- A controller chip on a disk drive's circuit board gives off 2.2 W. This part carries the heat to the drive's aluminium casting.
- Datum: centre of the chip's top face. The chip is 17 × 17 mm.
- The flat casting lies 0.9 above the chip. An insulating film on it has a window 17.5 square over the chip.
- The board is screwed down and must not be bowed: 40 N at most on the chip.
- Temperature drop across the part: 8 K or less.
- The drive's breather hole opens nearby, and silicone vapour harms the heads.
- 2,000,000 a year.

The gap varies with casting, board and solder, so the part must be soft. I use a silicone-free rubber gel filled with ceramic, of about 1.5 W/m K.

At 1.2 thick it is squeezed to 0.9, a quarter of its height, so it keeps touching both faces when the gap grows by a tenth or two. But the gap can also shrink by two tenths, which squeezes the pad to 0.7, by 42%. A gel that presses with 0.1 MPa at a quarter's squeeze would then give 0.17 MPa even in proportion. Over 255 mm² this is 43 N, above the 40 N allowed, and gel stiffens as it is squeezed. So I choose a softer gel, one that presses with 0.15 MPa at most when squeezed to 0.7: 38 N. At 0.9 it then presses with 0.09 MPa at most, which is 23 N.

The heat path is 0.9 long: 2.2 × 0.0009 / (1.5 × 0.000255) = 5 K.

The pad is 16 square, 0.5 inside the chip's edge all round. That forgives hand placing and keeps part of the bulge over the chip. It also passes through the film's window, so no film lies in the heat path. It is cut from sheet on a steel-rule die, with 1 mm corners.

CAD program (CadQuery, mm):

```python
"""Controller thermal pad."""

import cadquery as cq

CONTROLLER_SIZE = (17, 17, 1.7)

thickness = 1.2  # of a gel that presses with 0.15 MPa at most when squeezed to 0.7

result = (
    cq.Workplane("XY")
    .rect(CONTROLLER_SIZE[0] - 1, CONTROLLER_SIZE[1] - 1)
    .extrude(thickness)
    .edges("|Z")
    .fillet(1)
)
```
